On each end roller of a pool robot, a toothed rubber-like track must be kept from creeping inward off its wheel. The roller is a 50 mm tube; take its outer end as datum. The wheel begins there with a shoulder 51.4 mm across and 3 long. The track's inner edge runs 3.5 beyond the datum, its toothed face at 29.5 radius and its back at 33. On the tube, a stretched-on brush sleeve ends 10.7 inward of the datum. The roller stands on a 94 mm diameter, which this part must stay well inside. It slides on over the tube before the brushes, takes light sideways rubbing in sandy pool water, and 120,000 are needed yearly.

A loose ring does the job, because the wheel's shoulder on one side and the brush sleeve on the other already trap it. No screw or glue is needed, and it goes on in one push.

Its flat face is 66 across, so it covers the track's full thickness up to the back. It stands 0.8 clear of the track's edge and touches only when the track wanders. Acetal slides well on the track when wet.

The bore is 50.4, an easy fit on the tube, and opens to about 52.5 at the face to take the shoulder. Axial play is 0.2 at the shoulder and 0.7 at the brush.

Behind the face the ring is hollow, with two thin walls and a 2.5 mm web. That keeps the thickness even for injection moulding, and the hollow opens along the draw. The mould parts at the flat face.

CAD program (build123d, mm):

```python
"""Guide ring. Captive between the end wheel and the last brush ring.

z runs outward along the roller's axis from the robot's middle plane; the tube's outer end, the brief's datum, is at z = 159.
"""

import math
from build123d import *

TRACK_Y = 162.5
TUBE_D = 50
TUBE_Y = (7.5, 159)
RING_W = 26.3
RING_Y = (14.5, 40.8, 67.1, 122)


def outline(plane, *runs):
    """A closed sketch: a pair is a corner, a list of pairs is a smooth curve."""
    ends = [(run[0], run[-1]) if isinstance(run, list) else (run, run) for run in runs]
    with BuildSketch(plane) as sketch:
        with BuildLine():
            for run, (_, last), (first, _) in zip(runs, ends, ends[1:] + ends[:1]):
                if isinstance(run, list):
                    Spline(*run)
                if math.dist(last, first) > 1e-6:
                    Line(last, first)
        make_face()
    return sketch.sketch


def turned(*corners, mode=Mode.ADD):
    """Revolves an outline of (radius, z) about z."""
    revolve(outline(Plane.XZ, *corners), Axis.Z, mode=mode)


GUIDE_SEAT_Y = TUBE_Y[1] - 0.2

z0, z1, r = RING_Y[-1] + RING_W + 0.7, TRACK_Y - 0.8, TUBE_D / 2 + 0.2
with BuildPart() as ring:
    turned((r + 0.4, z0), (r + 2.3, z0), (r + 2.5, z1 - 2.5), (30.4, z1 - 2.5), (30.6, z0), (32.8, z0), (33, z1), (r + 1.1, z1), (r + 1, GUIDE_SEAT_Y), (r, GUIDE_SEAT_Y), (r, z1 - 7))

result = ring.part
```
